This shaft takes a motor's torque into the first gear stage of a drive axle, and a parking brake holds it from the other end. From the gear case's middle plane, a 6204 bearing (20 mm bore, 14 mm wide) starts at 48 mm on each side, and a lip seal for a 20 mm shaft runs at 63 to 69 mm. The mating wheel has 76 teeth of module 1.5, lies from 11 to 31 mm on the motor's side, and its axis is 69.75 mm away. Motor and brake have splined bores, JIS D 2001 19 × 17 × 1, from 84 to 110 mm. Peak torque is 50 N m, speed 2330 rpm, in oil; 120 a year.

The centre distance leaves 17 teeth for the pinion, with a root of only 21.75 mm. A separate pinion on a 20 mm shaft would have less than 1 mm of wall, so I cut the teeth into the shaft itself. It is turned from 16MnCr5, hobbed, case hardened, and ground on its seats.

The pinion is 22 mm long, 1 mm over the wheel at each side. Beside it the shaft drops to 21.5 mm, just under the root, so the hob runs out freely. Shoulders of 25 mm locate the bearings, on seats of 20.01 mm that run on under the seals.

The splines measure 18.8 mm outside, less than the seats, so bearings and seals slide over them. A 14.4 mm neck lets the spline hob run out. It is the weakest section: 50 N m makes 85 MPa of shear, which hardened steel carries easily. Both ends get centre holes for grinding.

The model, in build123d:

```python
"""Input shaft."""

from functools import cache
from math import acos, cos, degrees, dist, pi, radians, sin, tan
from build123d import *

def polar(r, angle, about=(0, 0)):
    return about[0] + r * cos(radians(angle)), about[1] + r * sin(radians(angle))


CENTRE_DEPTH, PRESSURE_ANGLE, SPLINE_SHIFT = 3.5, 20, 0.8  # splines: JIS D 2001, side fit
FIRST_STAGE = (1.5, 17, 76)
CASE_FLOOR = 48
MOTOR_SPLINE = (1, 17)
INPUT_TEETH, INPUT_SPLINES = (10, 32), ((-106, -85), (85, 106))
INPUT_SHAFT = [(18.8, -106, -85), (14.4, -85, -74), (20.01, -74, -CASE_FLOOR), (25, -CASE_FLOOR, -2), (21.5, -2, 10), (28.5, *INPUT_TEETH), (21.5, 32, 44), (25, 44, CASE_FLOOR), (20.01, CASE_FLOOR, 74), (14.4, 74, 85), (18.8, 85, 106)]


def outline(corners):
    """A face through corners (x, y) or (x, y, radius)."""
    with BuildSketch() as sketch:
        Polygon(*[c[:2] for c in corners], align=None)
        for c in corners:
            if len(c) > 2 and c[2]:
                fillet(sketch.vertices().sort_by_distance((*c[:2], 0))[0], c[2])
    return sketch.sketch


def discs(points, d):
    with BuildSketch() as sketch:
        with Locations(*points):
            Circle(d / 2)
    return sketch.sketch


def level(z):
    return Plane.XY.offset(z)


def lathe_profile(steps, edge, bore=False):
    """(r, z) along steps of (diameter, from, to), with a chamfer on each corner that a tool reaches from an end."""
    s, points = -1 if bore else 1, []
    for k, (d, z0, z1) in enumerate(steps):
        for z, way, beyond in ((z0, 1, steps[:k]), (z1, -1, steps[k + 1:])):
            free = edge and all(s * (d - other[0]) > 2 * edge for other in beyond)
            points += ([(d / 2 - s * edge, z), (d / 2, z + way * edge)] if free else [(d / 2, z)])[::way]
    return points


def turned(outside, inside=(), edge=0.5, centres=()):
    """Half section of a turned piece, to revolve about z, with a centre hole in the ends that are named."""
    skin = lathe_profile(outside, edge)
    end = lambda name, z, way: [(CENTRE_DEPTH * tan(radians(30)), z), (0, z - way * CENTRE_DEPTH)] if name in centres else [(0, z)]
    core = lathe_profile(inside, edge, bore=True)[::-1] if inside else end("+Z", skin[-1][1], 1) + end("-Z", skin[0][1], -1)[::-1]
    return Plane.XZ * outline(skin + core)


def tooth_flank(module, teeth, backlash, tip, root):
    """(radius, half angle) at the root, the foot, the middle and the tip of an involute flank."""
    pitch = module * teeth / 2
    base = pitch * cos(radians(PRESSURE_ANGLE))
    involute = lambda r: tan(acos(min(base / r, 1))) - acos(min(base / r, 1))
    half = lambda r: degrees((pi * module / 2 - backlash) / (2 * pitch) + involute(pitch) - involute(r))
    low, high = pitch - root * module, pitch + tip * module
    foot = max(base, low)
    return [(r, half(r)) for r in (low, foot, foot + 0.4 * (high - foot), high)]


def flanked(flank, teeth):
    """Outline of so many teeth, with one on +x."""
    edges = []
    for k in range(teeth):
        at = 360 * k / teeth
        for s in (-1, 1):
            low, foot, mid, high = (polar(r, at + s * a) for r, a in flank)
            edges += [Edge.make_three_point_arc(foot, mid, high)] + ([Edge.make_line(low, foot)] if dist(low, foot) > 1e-6 else [])
        (r0, a0), (r1, a1) = flank[0], flank[-1]
        edges.append(Edge.make_three_point_arc(polar(r1, at - a1), polar(r1, at), polar(r1, at + a1)))
        edges.append(Edge.make_line(polar(r0, at + a0), polar(r0, at + 360 / teeth - a0)))
    face = Face(Wire(edges))
    return face if face.normal_at().Z > 0 else -face


def toothed(module, teeth, backlash=0.1):
    """Outline of a spur gear."""
    return flanked(tooth_flank(module, teeth, backlash, 1, 1.25), teeth)


def spline_flank(module, teeth, play, tip, root):
    return tooth_flank(module, teeth, -play - 2 * SPLINE_SHIFT * module * tan(radians(PRESSURE_ANGLE)), tip, root)


def spline(module, teeth):
    """Outline of a shaft's stub-toothed spline; the hob leaves its roots a little deeper than the standard asks."""
    return flanked(spline_flank(module, teeth, 0, 0.9, 1.25 - SPLINE_SHIFT), teeth)


def cut_teeth(gear, z0, z1, blank_d):
    """Cuts the gaps of a toothed outline out of the part that is being built."""
    extrude(level(z0) * (discs([(0, 0)], blank_d + 2) - gear), amount=z1 - z0, dir=(0, 0, 1), mode=Mode.SUBTRACT)


@cache
def make_input_shaft():
    with BuildPart() as part:
        revolve(turned(INPUT_SHAFT, centres=["+Z", "-Z"]))
        cut_teeth(toothed(*FIRST_STAGE[:2]), *INPUT_TEETH, INPUT_SHAFT[5][0])
        for span in INPUT_SPLINES:
            cut_teeth(spline(*MOTOR_SPLINE), *span, INPUT_SHAFT[0][0])
    return part.part


result = make_input_shaft()
```
